A servo gearmotor steers a robot's wheel through one pair of spur gears. Design the small gear on its shaft.
- It meshes with a 48-tooth gear: module 1.5, pressure angle 20 degrees, 18 mm wide. The centre distance is 54 mm.
- The shaft is 14 mm thick and 18 mm long up to a 17 mm shoulder. Its key is 5 wide and 16 long, and stands 2 mm above the shaft.
- Peak torque on this shaft: 27.5 N m, both ways.
- The gearbox's bearings allow about 1 kN along the shaft, also during fitting.
- Play at the large gear may reach 0.5 degrees, as its angle is measured directly.
- It runs in a closed pocket of 22 mm radius.
- Need: 200 a year.

The centre distance fixes the teeth: 2 x 54 / 1.5 - 48 = 24. The tip radius is then 19.5, which clears the pocket by 2.5.

At the peak, the tooth force is 27.5 / 0.018 = 1,530 N. Over the full 18 mm width that bends a tooth with about 168 MPa, well within pre-hardened 42CrMo4, so no hardening has to follow the cutting. The blank is turned and bored, then hobbed and broached.

A press fit would send its force through the gearbox's bearings. The bore is therefore 14.03: the pinion slides on by hand to the shoulder, and retaining compound fills the gap. The key carries the torque. Its slot reaches 9.3 from the axis, 0.3 above the key, and lies under a tooth, where the metal is thickest.

Each tooth is 0.1 thinner than nominal. With a mate cut alike, the play is 0.2 mm at 36 mm radius, or 0.3 degrees.

The part in build123d (millimetres):

```python
"""Steering pinion."""

import math
from build123d import *

MODULE = 1.5
PINION_TEETH = 24
GEAR_W = 18
BACKLASH = 0.1
SERVO_SHAFT = 14


def tan(degrees):
    return math.tan(math.radians(degrees))


def cos(degrees):
    return math.cos(math.radians(degrees))


def polar(r, degrees, about=(0, 0)):
    return about[0] + r * cos(degrees), about[1] + r * cos(90 - degrees)


def outline(*points):
    """A face through corners (x, y) or (x, y, radius)."""
    with BuildSketch() as sketch:
        Polygon(*[p[:2] for p in points], align=None)
        for p in points:
            if len(p) > 2 and p[2]:
                fillet(sketch.vertices().sort_by_distance((*p[:2], 0))[0], p[2])
    face = sketch.face()
    return face if face.normal_at().Z > 0 else -face


def turned(*points):
    """A body of revolution about z through (radius, z) or (radius, z, corner radius)."""
    return Solid.revolve(Plane.XZ * outline(*points), 360, Axis.Z)


def gear_face(teeth):
    """Involute spur gear, 20 degrees, with a tooth on +x."""
    pitch = MODULE * teeth / 2
    base, root, tip = pitch * cos(20), pitch - 1.25 * MODULE, pitch + MODULE
    involute = lambda r: tan(a := math.degrees(math.acos(min(base / r, 1)))) - math.radians(a)
    half = lambda r: math.degrees((math.pi * MODULE / 2 - BACKLASH) / (2 * pitch) + involute(pitch) - involute(r))
    start, edges = max(base, root + 0.3), []
    for k in range(teeth):
        at = lambda r, s, k=k: polar(r, 360 * k / teeth + s * half(max(r, start)))
        edges += [Edge.make_line(at(root, -1), at(start, -1)), Edge.make_three_point_arc(at(start, -1), at(pitch, -1), at(tip, -1)), Edge.make_line(at(tip, -1), at(tip, 1)),
                  Edge.make_three_point_arc(at(tip, 1), at(pitch, 1), at(start, 1)), Edge.make_line(at(start, 1), at(root, 1)), Edge.make_line(at(root, 1), at(root, -1, k + 1))]
    return Face(Wire(edges))


PINION_BORE = SERVO_SHAFT + 0.03  # F7: it slides on the servo's keyed shaft by hand, with room for retaining compound
PINION_KEYWAY = (5, 9.3)

r = PINION_BORE / 2
with BuildPart() as pinion:
    with BuildSketch():
        add(gear_face(PINION_TEETH))
        Rectangle(PINION_KEYWAY[1], PINION_KEYWAY[0], align=(Align.MIN, Align.CENTER), mode=Mode.SUBTRACT)
    extrude(amount=GEAR_W)
    add(turned((0, 0), (r + 0.5, 0), (r, 0.5), (r, GEAR_W - 0.5), (r + 0.5, GEAR_W), (0, GEAR_W)), mode=Mode.SUBTRACT)

result = pinion.part
```
